One shaft in the feed box of a gear hobbing machine takes its drive from an exchangeable change gear on its front end and passes it on through a friction slip hub set to 19 N m. Measured forward from the box's rear wall, a 6205 bearing sits behind 0, the slip hub (bore 30 mm, 8 mm key) from 1 to 47 mm, a 6206 bearing from 61 to 77 mm, and the change gear (bore 30 mm, 8 mm key, 24 mm wide) from 77 mm, where fitters change it by hand and hold it with an M10 screw and a washer. The smallest gear, 21 teeth of module 2.5, pulls with 770 N at 92 mm; the box is wet with oil, and 60 shafts a year are wanted.

The order of assembly sets the steps. The rear seat is 25 mm, so the 30 mm slip hub passes over it; the front bearing is pushed on from the other end. A 38 mm collar from 47 to 61 mm stops both.

Fits change along the shaft. The bearing seats are 0.015 mm over size to grip the rings. The hub and gear seats are 0.02 mm under, so the change gear comes off by hand and the front bearing slides over its seat on the way in. The shaft ends flush with the gear at 101 mm, and a tapped hole takes the M10 screw.

Strength isn't critical: 770 N x 23 mm = 17.7 N m bends the shaft at the front bearing, or 7 MPa. Plain C45 is enough, without hardening. It is turned, two key seats are milled, and the seats are ground; grooves 2 mm wide at the shoulders let the wheel run out and the rings sit square.

The model, in build123d:

```python
"""Feed shaft."""

from build123d import *

PX, PY, PZ = Vector(1, 0, 0), Vector(0, 1, 0), Vector(0, 0, 1)
CUT = Mode.SUBTRACT
TIGHT = 0.015
SLIP = 0.02
RELIEF = (2, 0.3)
SLIP_LENGTH = 46
SLIP_GEAR = (9, 23)
FEED_BORE = 30
FEED_WIDTH = 24
REAR_GEARS = (6, 24)
FEED_PLATE = (61, 81)
FEED_SEAT = 77
HELIX_SEAT = 101
KEY_SIZES = [(65, (20, 12, 7.5, 4.9, 36)), (44, (14, 9, 5.5, 3.8, 45)), (38, (12, 8, 5, 3.3, 36)), (30, (10, 8, 5, 3.3, 25)), (22, (8, 7, 4, 3.3, 22))]


def across(axis, at):
    """The sketch plane square to an axis. Its coordinates are the other two of x, y, z, in that order."""
    return {"x": Plane.YZ.offset(at), "y": Plane.XZ.offset(-at), "z": Plane.XY.offset(at)}[axis]


def pull(sketch, axis, span, mode):
    way = {"x": PX, "y": PY, "z": PZ}[axis]
    add(extrude(sketch, max(span) - min(span), dir=way, mode=Mode.PRIVATE), mode=mode)


def boss(axis, spots, d, span, mode=Mode.ADD):
    """Round bosses at one centre or a list of them."""
    with BuildSketch(across(axis, min(span))) as section:
        with Locations(*(spots if isinstance(spots, list) else [spots])):
            Circle(d / 2)
    pull(section.sketch, axis, span, mode)


def bore(axis, spots, d, span):
    boss(axis, spots, d, span, CUT)


def revolved(profile, mode=Mode.ADD):
    """A profile of (radius, z) turned about z."""
    with BuildSketch(Plane.XZ) as section:
        Polygon(*profile, align=None)
    add(revolve(section.sketch, Axis.Z, mode=Mode.PRIVATE), mode=mode)


def turned(start, *steps, hole=0, edge=1, mouth=0):
    """A stepped round along z from start; each step is (diameter, the z where it ends). Both ends are chamfered: edge outside, mouth in the hole."""
    outside, z = [], start
    for d, to in steps:
        outside += [(d / 2, z), (d / 2, to)]
        z = to
    if edge:
        (r0, z0), (r1, z1) = outside[0], outside[-1]
        outside = [(r0 - edge, z0), (r0, z0 + edge), *outside[1:-1], (r1, z1 - edge), (r1 - edge, z1)]
    inside = [(hole / 2, z - mouth), (hole / 2, start + mouth)] if mouth else []
    revolved([(hole / 2 + mouth, start), *outside, (hole / 2 + mouth, z), *inside])


def ground(start, *steps, **ends):
    """A stepped round whose fits are ground: each has a relief for the wheel where it meets a shoulder."""
    turned(start, *steps, **ends)
    width, depth = RELIEF
    for (d, z), (next_d, _) in zip(steps, steps[1:]):
        seat, far = min(d, next_d), z + (width if next_d < d else -width)
        if seat != round(seat) and abs(next_d - d) > 3:
            root = round(seat) / 2 - depth
            revolved([(root, z), (root + 1, z), (root + 1, far), (root, far)], CUT)


def end_thread(d, face, way):
    """The tapped hole for the screw of an end washer."""
    bore("z", (0, 0), d, (face, face + way * max(2.25 * d, 27)))


def key_section(d):
    """DIN 6885: width, height, depth in the shaft, depth in the hub, and the length used here."""
    return next(row for over, row in KEY_SIZES if d > over)


def keyseat(d, *middles, length=0):
    width, _, depth, _, usual = key_section(d)
    with BuildSketch(across("x", d / 2 - depth)) as seat:
        with Locations(*[(0, z) for z in middles]):
            SlotOverall(length or usual, width, rotation=90)
    pull(seat.sketch, "x", (0, depth + 1), CUT)


shoulder = REAR_GEARS[1] - SLIP_GEAR[1] + SLIP_LENGTH
with BuildPart() as shaft:
    ground(-14, (25 + TIGHT, 0), (FEED_BORE - SLIP, shoulder), (38, FEED_PLATE[0]), (FEED_BORE + TIGHT, FEED_SEAT), (FEED_BORE - SLIP, HELIX_SEAT))
    keyseat(FEED_BORE, shoulder - SLIP_LENGTH / 2, HELIX_SEAT - FEED_WIDTH / 2)
    end_thread(10, HELIX_SEAT, -1)

result = shaft.part
```
